Two small servo motors in a robot arm each stand on a plate like this, shaft down, and slide to tension a belt. That makes 1,200 plates a year.

Measure from the motor's axis, x along the belt. The motor is 40 square, with a pilot 30 across and 2.5 high and four M4 screws on a 46 circle at 45°. The screws come from above through its 5 mm flange and are 10 long. The plate lies on two aluminium ledges, from y ±22.5 to ±33, with walls outside them. In the ledges are M4 threads at x −13.5 and +0.5, y ±26.5, for the middle of the travel. It must slide 3 each way and be tightened from above, beside the motor, with 9 mm washers.

Belt pull is up to 67 N at peak. The motor with brake weighs 0.63 kg. Indoors, under a cover.

This is a flat piece with slots, so it is cut by laser. Only the four motor threads are drilled and tapped afterwards, in a jig. Zinc plating finishes it.

I use mild steel 4 mm thick. The motor's screws need threads in the plate itself, and 4 mm holds more than five turns of M4. It is also deeper than the 2.5 mm pilot, which sits in a hole of 30.3.

The body is 44 square, a little larger than the motor. Toward the rear it widens to 64, to lie on both ledges with 1 to spare at each wall. This wider part ends 9 ahead of the motor's axis.

Four slots, 4.5 wide with 6 between end centres, give the 3 mm of travel each way. At y 26.5 the washers clear the motor's side by 2, so a key comes straight down to the screws. Friction under four M4 screws easily holds 67 N.

CAD program (CadQuery, mm):

```python
"""Motor plate."""

import cadquery as cq

CLEAR = {3: 3.4, 4: 4.5, 5: 5.5, 8: 9}
SMALL = dict(pilot=30, pcd=46, screw=4)
TENSION = 3  # how far the plate slides each way
MOTOR_PLATE_SIDE, MOTOR_PLATE_T, MOTOR_PLATE_W, MOTOR_PLATE_EAR, MOTOR_PLATE_R = 44, 4, 64, 9, 2
MOTOR_PLATE_SCREWS = [(x, side * 26.5) for x in (-13.5, 0.5) for side in (-1, 1)]

half_side, half_width = MOTOR_PLATE_SIDE / 2, MOTOR_PLATE_W / 2

plate = (
    cq.Workplane("XY")
    .polyline([
        (-half_side, -half_width),
        (MOTOR_PLATE_EAR, -half_width),
        (MOTOR_PLATE_EAR, -half_side),
        (half_side, -half_side),
        (half_side, half_side),
        (MOTOR_PLATE_EAR, half_side),
        (MOTOR_PLATE_EAR, half_width),
        (-half_side, half_width),
    ])
    .close()
    .extrude(MOTOR_PLATE_T)
    .edges("|Z")
    .fillet(MOTOR_PLATE_R)
    .faces(">Z")
    .workplane(origin=(0, 0, MOTOR_PLATE_T))
    .hole(SMALL["pilot"] + 0.3)
    .pushPoints(MOTOR_PLATE_SCREWS)
    .slot2D(2 * TENSION + CLEAR[4], CLEAR[4])
    .cutThruAll()
    .polarArray(SMALL["pcd"] / 2, 45, 360, 4)
    .hole(SMALL["screw"])
)

result = plate
```
